- Clicks a selector disc into five positions and holds it there by spring force.
- Datum: the face on which the disc turns; the pin slides square to it.
- Guide: a 3.3 mm bore behind that face.
- Disc: conical dimples 3.8 mm wide at the surface, 118° included, with flat face between them.
- Spring: 3 mm outside, 2 mm inside, 10 mm long when fitted; its far end rests on a plug 16.6 mm behind the face. It gives 5.8 N and can be pressed 1 mm further.
- The disc is turned either way by hand, so the pin must ride out of a dimple by itself.
- Gets wet and is steamed at 134 °C.
- 4,000 pins a year.

The disc must push this pin back from either side, so its end is round. A 1.5 mm radius touches the flanks of the dimple and stays 0.3 mm off its point; that leaves no play between pin and dimple. The nose stands about 0.8 mm proud of the face, which is all the pin has to retreat between clicks.

The body is 3.2 mm across and 7.4 mm long. Behind the round nose 5.9 mm of it guides, 1.8 times its diameter, so side push from the disc doesn't jam it in the 3.3 mm bore. Behind it a stem, 1.8 mm by 3 mm, enters the spring and keeps it central, while the shoulder around the stem takes the force.

With only a light spring behind it, the pin needs no hardening. Stainless 303 turns easily from bar and stands the washing.

The part in FreeCAD (millimetres):

```python
"""Detent pin. z runs toward the disc from the shoulder where the spring presses; with the pin in a dimple, the face on which the disc turns is at z = 6.56."""

import math

import FreeCAD as App
import Part
from FreeCAD import Vector

PIN_D, PIN_L, PIN_NOSE, PIN_STEM_D, PIN_STEM_L = 3.2, 7.4, 1.5, 1.8, 3


def turned(edges):
    """A closed profile revolved about z."""
    return Part.Face(Part.Wire(edges)).revolve(Vector(0, 0, 0), Vector(0, 0, 1), 360)


nose_x, nose_z = PIN_D / 2 - PIN_NOSE, PIN_L - PIN_NOSE
nose_mid = PIN_NOSE * math.sqrt(0.5)
nose_start = Vector(PIN_D / 2, 0, nose_z)
nose_end = Vector(nose_x, 0, PIN_L)

PIN_OUT = Part.makePolygon([
    nose_end,
    Vector(0, 0, PIN_L),
    Vector(0, 0, -PIN_STEM_L),
    Vector(PIN_STEM_D / 2, 0, -PIN_STEM_L),
    Vector(PIN_STEM_D / 2, 0, 0),
    Vector(PIN_D / 2, 0, 0),
    nose_start,
])
nose = Part.Arc(nose_start, Vector(nose_x + nose_mid, 0, nose_z + nose_mid), nose_end).toShape()

pin = turned(PIN_OUT.Edges + [nose])

result = pin
Part.show(result)
```
